- Function: close the rear of a small water valve, hold its spring, and meter the flow. 20,000 a year.
- Datum: the valve housing's rear face; x into the housing.
- Housing: M14 × 1 thread, 9 mm deep, then a Ø13 chamber.
- Spring: outside Ø10, inside Ø8, free length 18 mm, 3 N/mm. Its far end is at x = 19.3 when shut, where it must give about 17 N.
- Flow: 8 l/min or more at 3 bar as delivered, adjustable both ways by an M6 × 6 set screw with a locking patch, turned while the valve is on the bench.
- Strainer: a thimble that snaps on behind, open end at x = −8. Its bore is Ø12.5, with barbs in to Ø11.9 over the first 1.9 mm.
- Surroundings: a Ø19 water passage at up to 5 bar, gritty water.
- Fitted by hand with a spanner.

The spring must be 18 − 17/3, or about 12.3 mm long when shut, so its seat lies at x = 7. That sets the length of the threaded shank. A 7.7 mm spigot centres the coil.

The part is turned from 15 mm hexagon brass bar. The hexagon takes the spanner, and its 17.3 mm corners clear the 19 mm passage.

A 5 mm jet runs through the middle. The M6 set screw enters from one flat and crosses it, and is wide enough to shut it. Set to the jet's axis, it leaves 9.8 mm²; at 24.5 m/s and a coefficient of 0.62 that passes 8.9 l/min at 3 bar. Turning it 2.5 mm either way opens or shuts the jet. The 8 mm thick hexagon gives the cross hole metal on both sides, and the thread runs on past the jet.

At the rear, an 11.7 mm neck, 2 mm long, lies between the hexagon and a 12.5 mm land with a chamfered edge. The strainer's barbs ride over the land and drop into the neck.

The model, in CadQuery:

```python
"""Spring retainer. Closes the housing and seats the spring; the regulating screw crosses its jet.

The brief's x is z here, with z = 0 on the housing's rear face.
"""

from math import cos, radians, tan
import cadquery as cq

RETAINER_D = 14
RETAINER_L = 7
RELIEF_D = 12.5
RELIEF_W = 2
M_CHAMFER = 0.7
FLANGE_AF, FLANGE_T, NIPPLE_D, NIPPLE_L, NECK_D, JET_D, PEG_D, PEG_L = 15, 8, 12.5, 4.5, 11.7, 5, 7.7, 1.5
THROTTLE_D = 6
THROTTLE_PITCH = 1
THROTTLE_TAP = 11.2
THROTTLE_DRILL = 12.7
JIG_DRILL_POINT = tan(radians(31))


thread, neck, end = RETAINER_D / 2, -FLANGE_T - RELIEF_W, -FLANGE_T - NIPPLE_L
tapped, drilled = THROTTLE_D / 2, (THROTTLE_D - THROTTLE_PITCH) / 2
cross_hole = (
    cq.Workplane("XY", origin=(0, -FLANGE_AF / 2, -FLANGE_T / 2))
    .polyline([(0, 0), (tapped, 0), (tapped, THROTTLE_TAP), (drilled, THROTTLE_TAP), (drilled, THROTTLE_DRILL), (0, THROTTLE_DRILL + drilled * JIG_DRILL_POINT)])
    .close()
    .revolve(360, (0, 0), (0, 1))
)
flange = cq.Workplane("XY").polygon(6, FLANGE_AF / cos(radians(30))).extrude(-FLANGE_T)
retainer = (
    cq.Workplane("XZ")
    .polyline([(0, end), (NIPPLE_D / 2 - 0.5, end), (NIPPLE_D / 2, end + 1), (NIPPLE_D / 2, neck), (NECK_D / 2, neck), (NECK_D / 2, 0), (RELIEF_D / 2, 0), (RELIEF_D / 2, RELIEF_W), (thread, RELIEF_W),
               (thread, RETAINER_L - M_CHAMFER), (thread - M_CHAMFER, RETAINER_L), (PEG_D / 2, RETAINER_L), (PEG_D / 2, RETAINER_L + PEG_L), (0, RETAINER_L + PEG_L)])
    .close()
    .revolve(360, (0, 0), (0, 1))
    .union(flange)
    .faces("<Z").workplane()
    .hole(JET_D)
    .cut(cross_hole)
)

result = retainer
```
